Our water chiller trims its cooling by letting hot R134a into the evaporator through a solenoid valve. This tube joins the valve to the injector on top of the evaporator. Coordinates are in mm from the cabinet's front left corner on the floor (x right, y back, z up).

- Valve: socket facing up, mouth at (240, 510, 296), bore 6.45, 7 deep; seat 3 mm.
- Injector: socket facing back, mouth at (253, 415, 501), bore 6.5, 6 deep, followed by a 3 mm orifice.
- Deck: a 16 mm hole at (240, 510), z = 336 to 337. The deck is already in place when the tube is lowered in from above.

The valve is fixed before the tube goes in. The injector is put on the tube first and comes down with it, over the upright end of the evaporator's pipe. Once brazed, both are fixed. The tank's lid reaches back to y = 478, with its top at z = 463, and the hood's underside is at z = 523.8.

Gas at about 75 °C comes in pulses; the room is at 25 °C. Design for 25 bar. We build 400 chillers a year, with one tube each.

The tube has to rise from the valve, shift 13 mm to the right and turn forward over the tank. I put the shift between z = 400 and 440, above the deck. Below it the tube is straight and upright, so it drops through the 16 mm hole into the valve with 4.8 mm to spare all round.

Soft copper, 6.35 by 0.75, suits both sockets and is torch brazed. Its 4.85 mm bore has 2.6 times the area of the 3 mm seat and orifice, so the tube isn't the narrow point. At 25 bar the wall carries 2.5 × 4.85 / (2 × 0.75) = 8 MPa, which is low.

The shift takes two bends of 18°, and one square bend turns the tube forward, all at 16 mm radius. Each pulse of gas can lengthen the 212 mm rise by 212 × 0.000017 × 50 = 0.2 mm. The 101 mm top leg takes that up by bending, so I add no loop.

The part in build123d (millimetres):

```python
"""Hot gas line."""

from build123d import *

SOCKET = 7
TUBE_14 = (6.35, 0.75)
LINE_R = 16
BAY_Y = 510
HOT_TEE = (240, BAY_Y, 180)
TEE_ARM = 13
SOLENOID_L = 110
COIL_X = 148
COIL_Y = 279
COIL_R = 105
RISER_X = COIL_X + COIL_R
RISER_REACH = 125
RISER_TOP = 496
COIL_IN = (RISER_X, COIL_Y + RISER_REACH, RISER_TOP)
INJECTOR_D = 22
INJECTOR_ROOM = 10
INJECTOR_SOCKET = 6
INJECTOR_Z = RISER_TOP + INJECTOR_ROOM / 2
SOLENOID_Z = HOT_TEE[2] + TEE_ARM - SOCKET
HOT_GAS_LINE = [(*HOT_TEE[:2], SOLENOID_Z + SOLENOID_L - SOCKET), (*HOT_TEE[:2], 400), (RISER_X, BAY_Y, 440), (RISER_X, BAY_Y, INJECTOR_Z),
                (RISER_X, COIL_IN[1] + INJECTOR_D / 2 - INJECTOR_SOCKET, INJECTOR_Z)]


def pipe(points, d, wall, radius=LINE_R):
    with BuildPart() as part:
        with BuildLine():
            FilletPolyline(*points, radius=radius) if len(points) > 2 else Line(*points)
        with BuildSketch(Plane(points[0], z_dir=Vector(points[1]) - Vector(points[0]))):
            Circle(d / 2)
            Circle(d / 2 - wall, mode=Mode.SUBTRACT)
        sweep()
    return part.part


result = pipe(HOT_GAS_LINE, *TUBE_14)
```
